Each free-running front wheel of a forklift turns on two ball bearings on a fixed axle. Something must hold the bearings' inner rings apart.

Requirements:
- Axle diameter 45 mm; it does not turn.
- Two 6309 bearings. Their outer rings sit against shoulders in the hub, and their facing sides are 50 mm apart.
- The inner rings' flat side faces run from about 48 mm diameter, where the 1.5 mm rounding of the bore's edge ends, to about 61 mm. Outside that come the seals, which must not be touched.
- Hub bore between the bearings: 88 mm.
- Sideways load from tyre scrub: up to 15 kN a wheel. Part of it passes from one inner ring to the other; take all of it as the limit.
- The axle is pushed in last, through both bearings.
- Sealed inside the hub, away from water.
- 300 a year.

Without support between them, the inner rings would be pushed together and load the balls sideways, so this is a plain sleeve exactly as long as the distance between the hub's shoulders: 50 mm.

The bore is 45.4 mm, which lets the axle slide through without the sleeve having to be centred exactly. It must be lifted first, though: until the axle is in, the sleeve can drop 15 mm in the 88 mm hub bore. So a 44.9 mm bar with a long tapered nose goes through the wheel first, and the axle pushes it out. The outside is 58 mm, inside the rings' 61 mm, so it bears on solid ring and stays off the seals. With 0.5 mm chamfers, each end face runs from 46.4 to 57 mm diameter. It bears on the ring's flat from 48 mm outward, which is 742 mm². At 15 kN that is 20 MPa, so S355 needs no hardening.

I turn it from thick-walled tube, which leaves little to bore out. Both ends are faced square, because a tilted face would cock the bearings. Oil is enough protection inside a sealed hub.

The part in build123d (millimetres):

```python
"""Bearing spacer."""

import math
from build123d import *

def both(size, middle=0):
    return middle - size, middle + size


WHEEL_W = 100
AXLE_D = 45
BOSS_D = 58
WHEEL_BEARING = AXLE_D, 100, 25  # 6309


def outline(*corners):
    """A face through corners (u, v), rounded where they are given as (u, v, radius)."""
    points, arcs = [Vector(c[0], c[1]) for c in corners], []
    for k, (corner, here) in enumerate(zip(corners, points)):
        back, on = (points[k - 1] - here).normalized(), (points[(k + 1) % len(points)] - here).normalized()
        radius, half = corner[2] if len(corner) > 2 else 0, math.radians(back.get_angle(on)) / 2
        reach = radius / math.tan(half)
        arcs.append((here + back * reach, here + (back + on).normalized() * (radius / math.sin(half) - radius), here + on * reach) if radius else (here,))
    edges = []
    for before, arc in zip(arcs[-1:] + arcs, arcs):
        edges += [Edge.make_line(before[-1], arc[0])] if (arc[0] - before[-1]).length > 1e-6 else []
        edges += [Edge.make_three_point_arc(*arc)] if len(arc) == 3 else []
    face = Face(Wire(edges))
    return face if face.normal_at().Z > 0 else -face


def turned(*profile, plane=Plane.XY, mode=Mode.ADD):
    """Revolves (radius, height) about the plane's normal."""
    revolve(plane * (Plane.XZ * outline(*profile)), Axis(plane.origin, plane.z_dir), mode=mode)


def tube_profile(bore, d, zs, edge=0.5):
    a, b = zs
    return [(bore / 2 + edge, a), (d / 2 - edge, a), (d / 2, a + edge), (d / 2, b - edge), (d / 2 - edge, b), (bore / 2 + edge, b), (bore / 2, b - edge), (bore / 2, a + edge)]


def tube(bore, d, zs, edge=0.5):
    turned(*tube_profile(bore, d, zs, edge))


with BuildPart() as spacer:
    tube(AXLE_D + 0.4, BOSS_D, both(WHEEL_W / 2 - WHEEL_BEARING[2]))

result = spacer.part
```
